A vacuum valve's gate is carried by this upright lever, which rises 65 mm and then rocks 1.3° forward. All heights are from its pivot, a 12 mm cross pin in a slide body bored 58 mm from 28 mm below to 15 mm above, with a 19 mm slot under the bore. A second 12 mm cross pin, 130 below, turns it; there it runs in an 18.3 mm gap whose floor comes up to 146 below.

The gate's seat is centred 190 above, 2.5 behind the axis, leaning back 0.7°, with a 0.5 mm shim. Its socket is 40 wide with 6 mm corners and ends 17 above that centre. M8 screws enter 6 above and 18 below it.

A bellows of 48 mm bore surrounds the stem; its 4 mm ring is welded on at 16 above. The chamber wall stands 22.5 in front of the axis. Below it the stem passes the bonnet's 49 mm opening, flat in front in line with the wall; with the stem up, this opening starts 68 above the pivot. The gate pushes back with 6.6 kN. Vacuum above the ring, bakes at 150 °C, 400 a year.

The gate's 6.6 kN bends the stem, and the 48 mm bellows limits its thickness. I take 44 mm, which leaves room to rock. Just above the ring the stress is 6,600 x 167 / 8,363 = 132 MPa. 316LN yields at about 280 MPa when cold and 185 MPa at the 150 °C bake, welds well and suits vacuum.

It is turned, then milled. The ring is welded to the edge of a 55 mm collar, 5.5 mm away from the bent surface, with a 3 mm radius at the collar's root. The hub below is 57.95 mm and the tail is milled to 18 mm.

When the stem rocks, a full 22 mm radius would hit the chamber wall, so the front is milled flat below the gate.

The top becomes a tongue 39.95 mm wide that locates the gate by its flanks and end. Its root takes 6,600 x 36 / 1,490 = 160 MPa. The weakest section is 20 below the gate's centre, through the lower screw's hole and head seat: 6,600 x 20 / 763 = 173 MPa. That is still below the yield at the bake, but only by 6%. Screw heads are sunk about 6.5 mm from behind and stand 1.5 mm proud. Electropolishing finishes it for vacuum.

The model, in FreeCAD:

```python
"""Stem."""

import math

import FreeCAD as App
import Part
from FreeCAD import Vector

BOX_H = 305
FLANGE_T = 59
FLANGE_TOP = BOX_H + FLANGE_T
GATE_H = 72
GATE_Z = FLANGE_TOP + 2 + GATE_H / 2
SEAT_Y, TONGUE_W, TONGUE_UP, TONGUE_GRIP, SOCKET_R = 2.5, 40, 17, 13, 6  # the flanks and the end of the stem's tongue locate the gate
GATE_SCREWS = (-18, 6)
SHIM_T = 0.5
LEAN = 0.7  # the gate leans back, so that it lies square on the wall when the stem is tilted and loaded
PIVOT_Z, CAM_Z = 212, 82
STEM_D, HUB_D, TAIL_W, ROOT_R = 44, 58, 18, 3
COLLAR_D = 55  # the moving ring is welded on this collar's edge, away from the bending stress
WALL_FLAT, WALL_FLAT_LOW = 20.5, -126  # the stem's front clears the chamber wall and the bonnet's opening; from the gate's seat
TONGUE_LOW = -GATE_H / 2 - ROOT_R
STEM_LOW, STEM_TOP, SHOULDER, FLAT_TOP = CAM_Z - 14 - PIVOT_Z, GATE_Z + TONGUE_UP + 1 - PIVOT_Z, 16, -24  # from the pivot
MOVING_T = 4
AXLE_D = 12
SLIP = 0.05
CLEAR = {3: 3.4, 5: 5.5, 6: 6.6, 8: 9, 10: 11}
SINK = {5: (10, 5.5), 6: (11, 7), 8: (15, 9), 10: (18, 11)}
YZ = App.Placement(Vector(), App.Rotation(Vector(1, 1, 1), 120))
XZ = App.Placement(Vector(), App.Rotation(Vector(1, 0, 0), 90))
GATE_SEAT = App.Placement(Vector(0, SEAT_Y, GATE_Z - PIVOT_Z), App.Rotation(Vector(1, 0, 0), -LEAN))


def drill(d, depth, start):
    """A drilled hole from a point towards the front."""
    return Part.makeCylinder(d / 2, depth, start, Vector(0, -1, 0))


def counterbore(d, through, start):
    return drill(CLEAR[d], through, start).fuse(drill(*SINK[d], start))


def rounded_outline(points):
    """A polygon from x, y and the radius of each corner."""
    edges, ends = [], []
    for i, (x, y, r) in enumerate(points):
        corner = Vector(x, y, 0)
        start = end = corner
        if r:
            last, following = points[i - 1], points[(i + 1) % len(points)]
            back = (Vector(last[0], last[1], 0) - corner).normalize()
            ahead = (Vector(following[0], following[1], 0) - corner).normalize()
            half = back.getAngle(ahead) / 2
            start = corner + back * (r / math.tan(half))
            end = corner + ahead * (r / math.tan(half))
            middle = corner + (back + ahead).normalize() * (r / math.sin(half) - r)
            edges.append(Part.Arc(start, middle, end).toShape())
        ends.append((start, end))
    for i, (start, _) in enumerate(ends):
        edges.append(Part.LineSegment(ends[i - 1][1], start).toShape())
    return Part.Face(Part.Wire(Part.sortEdges(edges)[0]))


def slab(points, depth, placement):
    """A rounded outline, extruded by the depth to both sides of its plane."""
    outline = rounded_outline(points).translated(Vector(0, 0, -depth))
    return outline.extrude(Vector(0, 0, 2 * depth)).transformed(placement.toMatrix())


def both_sides(half):
    return half + [(-x, *rest) for x, *rest in reversed(half)]


def stem_profile():
    """Half of the turned stem: radius and z from the pivot, and corner radii."""
    hub_r = (HUB_D - SLIP) / 2
    return [(0, STEM_LOW, 0), (hub_r - 1, STEM_LOW, 0), (hub_r, STEM_LOW + 1, 0), (hub_r, SHOULDER, 0),
            (COLLAR_D / 2, SHOULDER, 0), (COLLAR_D / 2, SHOULDER + MOVING_T, 0),
            (STEM_D / 2, SHOULDER + MOVING_T, ROOT_R), (STEM_D / 2, STEM_TOP, 0), (0, STEM_TOP, 0)]


def stem_front():
    """What is cut from the stem's front: y and z from the gate's seat, and corner radii."""
    return [(SHIM_T, GATE_H / 2, 0), (-STEM_D, GATE_H / 2, 0), (-STEM_D, WALL_FLAT_LOW, 0), (-WALL_FLAT, WALL_FLAT_LOW, ROOT_R),
            (-WALL_FLAT, TONGUE_LOW, 0), (SHIM_T, TONGUE_LOW, ROOT_R)]


def tongue_surround():
    """What is cut from the tongue's flanks and end: x and z from the gate's seat, and corner radii."""
    flank, r = (TONGUE_W - SLIP) / 2, SOCKET_R + 1
    return both_sides([(flank, TONGUE_UP, r), (flank, -GATE_H / 2 - r, r), (TONGUE_W, -GATE_H / 2 - r, r), (TONGUE_W, GATE_H / 2, r)])


profile = rounded_outline(stem_profile()).transformed(XZ.toMatrix())
stem = profile.revolve(Vector(0, 0, 0), Vector(0, 0, 1), 360)
for plane, points in ((YZ, stem_front()), (XZ, tongue_surround())):
    stem = stem.cut(slab(points, STEM_D, GATE_SEAT * plane))

# flats of the tail
for side in (-1, 1):
    inner, outer = side * TAIL_W / 2, side * (TAIL_W / 2 + HUB_D)
    low = FLAT_TOP + STEM_LOW
    flat = [(inner, FLAT_TOP, ROOT_R), (outer, FLAT_TOP, 0), (outer, low, 0), (inner, low, 0)]
    stem = stem.cut(slab(flat, HUB_D, XZ))

for z in (0, CAM_Z - PIVOT_Z):
    stem = stem.cut(Part.makeCylinder(AXLE_D / 2, 2 * HUB_D, Vector(-HUB_D, 0, z), Vector(1, 0, 0)))
for z in GATE_SCREWS:
    screw = counterbore(8, STEM_D, Vector(0, TONGUE_GRIP + SINK[8][1], z))
    stem = stem.cut(screw.transformed(GATE_SEAT.toMatrix()))

result = stem
Part.show(result)
```
